- Hatch in a robot's rear connector plate. Both encoder battery packs are fixed to its inner face, so they come out with it.
- Datum: middle of the hatch opening, on the plate's outer face; y across, z up.
- Opening: 48 mm wide, 78 mm high.
- Plate: four M3 threads at y ±22, z ±44.
- Packs: two, upright, at y ±12; each has an 18 × 74 mm foot, 2 mm thick, with M3 screws at z ±33. The screws are 5 mm long and go in from the pack's side.
- Load: two packs of 26 g. Shop dust outside.
- Opened every few years by the user's fitter; 400 made a year.

The cover doubles as the battery carrier, so the fitter works in his hand and not through a 48 mm hole. That decides its thickness. The pack screws have 3 mm left after the foot, and a 3 mm steel sheet uses all of it without a nut or a tip standing out.

It is a flat laser-cut blank, 60 × 98 mm with 5 mm corners. That laps the opening by 6 mm at the sides and 10 mm at the ends, where the four 3.4 mm holes for its own screws lie. Four more holes are tapped M3 for the packs. Both packs pass the opening with about 2 to 3 mm to spare at each side. The steel is painted black against rust.

The part in CadQuery (millimetres):

```python
"""Battery cover, lying on its inner face at z = 0, which goes against the plate; z points outward, x across and y down. The brief's datum is at x = 92, y = 0."""

import cadquery as cq

CLEAR = {2.5: 2.9, 3: 3.4, 4: 4.5, 5: 5.5, 6: 6.6, 8: 9, 10: 11, 12: 13.5, 14: 15.5, 16: 18}
HATCH_Y = 92
HATCH_COVER = (60, 98, 5)
HATCH_THICK = 3
HATCH_SCREWS = (44, 88)
BATTERY_YS, BATTERY_SCREWS = (HATCH_Y - 12, HATCH_Y + 12), 66

BATTERY_HOLES = [(y, way * BATTERY_SCREWS / 2) for y in BATTERY_YS for way in (-1, 1)]

length, width, radius = HATCH_COVER

result = (
    cq.Workplane("XY", origin=(HATCH_Y, 0, 0))
    .rect(length, width)
    .extrude(HATCH_THICK)
    .edges("|Z")
    .fillet(radius)
    .faces(">Z")
    .workplane(origin=(HATCH_Y, 0, 0))
    .rarray(*HATCH_SCREWS, 2, 2)
    .hole(CLEAR[3])
    # battery threads
    .faces(">Z")
    .workplane(origin=(0, 0, 0))
    .pushPoints(BATTERY_HOLES)
    .hole(3)
)
```
